A steel work plate, 200 by 200 by 35 mm, carries the block that we saw. It slides onto the machine's table from the front and must then be held down firmly along two opposite sides; this is the clamp for one side.

Datum: the table's top and the plate's middle. Along each of those sides the plate has a groove 7 mm deep, from 7 to 15 mm above the table. The table has two M8 threads per side, 118 mm out from the middle and 100 mm apart. Nothing may stand higher than the plate, and the plate should slide in with the clamps only loosened. The saw wire can drag the plate sideways with 1.2 kN, reversing. Coolant with hard grit washes over it all the time. 60 a year.

It works as a small lever: a heel on the table, screws in the middle, a toe in the groove. I mill it from 303 flat bar, which stands the coolant and cuts easily.

The body is 150 mm long, 28 mm wide and 18 mm high, and the toe stands out 10 mm from it. The heel is 6 mm wide. The toe is 7 mm thick and reaches 6 mm into the groove, 1 mm short of its bottom and 1 mm below its roof, so a loosened clamp also guides the plate once that has entered. With no plate there, though, a loosened clamp tips off its heel, its 9 mm holes let it lean about 5 degrees, and the toe hangs about 3 mm below the groove's floor, where a square end would stop the plate. So the toe's underside has a bevel at both ends, 4 mm high and 10 mm long: the arriving plate passes about 1 mm under its edge and lifts the toe on the slope. That leaves 130 mm of toe to bear.

With 11 mm from screw to heel and 21 to the toe, about a third of the screws' force arrives. At 10 kN a screw that is 7 kN for each clamp, 14 kN for the pair. Friction at 0.15 then holds 2.1 kN against the 1.2 kN drag. The toe's root sees about 45 MPa, and the body, only 11 mm thick at the screws, about 55 MPa. An M8 cap head on 18 mm ends 26 mm up, well under the plate's 35.

The model, in CadQuery:

```python
"""Work clamp. Its heel stands on the table, and its toe bears in the work plate's groove.

The origin is on the table's top, midway between the screws and 118 from the plate's middle, which lies toward -y.
"""

import cadquery as cq

WORK = 200
CLAMP_Y, CLAMP_SCREWS, CLAMP, CLAMP_HEEL = 118, (-50, 50), (150, 28, 18), 6
PLATE_GROOVE = (7, (7, 15))  # depth, and from and to above the table
TOE_BEVEL = (10, 4)  # length and height, under both ends of the toe
CLEAR = {3: 3.4, 4: 4.5, 5: 5.5, 6: 6.6, 8: 9, 10: 11, 12: 13.5, 16: 17.5}

(long, wide, high), (deep, (floor, ceiling)) = CLAMP, PLATE_GROOVE
toe, edge = WORK / 2 - deep + 1 - CLAMP_Y, wide / 2
run, rise = TOE_BEVEL

holes = (
    cq.Workplane("XY")
    .pushPoints([(x, 0) for x in CLAMP_SCREWS])
    .circle(CLEAR[8] / 2)
    .extrude(high)
)
# With no plate there the toe hangs about 3 low, and the arriving plate lifts it on this.
bevel = (
    cq.Workplane("XZ", origin=(0, -edge, 0))
    .polyline([
        (long / 2 - run, floor),
        (long / 2, floor),
        (long / 2, floor + rise),
    ])
    .close()
    .extrude(-edge - toe)
)
clamp = (
    cq.Workplane("YZ")
    .polyline([
        (toe, floor),
        (edge - CLAMP_HEEL, floor),
        (edge - CLAMP_HEEL, 0),
        (edge, 0),
        (edge, high),
        (-edge, high),
        (-edge, ceiling - 1),
        (toe, ceiling - 1),
    ])
    .close()
    .extrude(long / 2, both=True)
    .cut(holes)
    .cut(bevel)
    .cut(bevel.mirror("YZ"))
)

result = clamp
```
